Two parallel rails are the backbone of a welded simulator cockpit, 24 rails a year. Measured along the cockpit from the deck's centre, a rail rests on flat steel bars at -185 and 400 mm. On top it carries cross bars 80 mm wide, the rearmost centred at -300 mm, and at 1,110 mm a 70 mm round tube that holds up the dash and screens. Everything ahead of the front support hangs free. That structure puts about 40 kg on each rail, 350 mm ahead of the support, and a 120 kg person may step on one rail's tip. The screens must not visibly shake. It is used indoors and painted with the cockpit.

The overhang sets the section. A person on the tip gives 1,177 N × 747 mm, and the structure 392 N × 350 mm, together 1,016 N m at the front support. A box tube of 80 × 80 × 3 mm with rounded corners has a section modulus of 22,000 mm³, so it sees 46 MPa, a fifth of S235's yield. The tip drops 1.6 mm under that person, which is stiff enough for the screens.

The width of 80 mm also leaves 5 mm beside the round tube on each side for its weld. That strip is not flat: the corners have a radius of 6 mm, which leaves a flat 68 mm wide, so at the round tube's sides the weld runs into the rounding. The flat top takes the cross bars without packing.

The rail runs from -350 to 1,147 mm, just past the rearmost bar and the round tube. At 1,497 mm it is one square saw cut at each end of stock tube. It has no holes, since everything is welded on.

The model, in FreeCAD:

```python
"""Rail, drawn about its own middle, which lies 398.5 mm ahead of the deck's centre."""

import FreeCAD as App
import Part
from FreeCAD import Vector

RAIL = 80
RAIL_WALL = 3
RAIL_X = (-350, 1147)


def make_bar(width, height, radius, length):
    """A solid bar along x, about the origin, with its long edges rounded."""
    bar = Part.makeBox(length, width, height, Vector(-length / 2, -width / 2, -height / 2))
    long_edges = [e for e in bar.Edges if abs(e.Vertexes[0].X - e.Vertexes[1].X) > length / 2]
    return bar.makeFillet(radius, long_edges)


def make_tube(width, height, wall, length):
    """A box tube along x, about the origin."""
    outside = make_bar(width, height, 2 * wall, length)
    inside = make_bar(width - 2 * wall, height - 2 * wall, wall, length + 2 * width)
    return outside.cut(inside)


RAIL_TUBE = (RAIL, RAIL, RAIL_WALL, RAIL_X[1] - RAIL_X[0])

result = make_tube(*RAIL_TUBE)
Part.show(result)
```
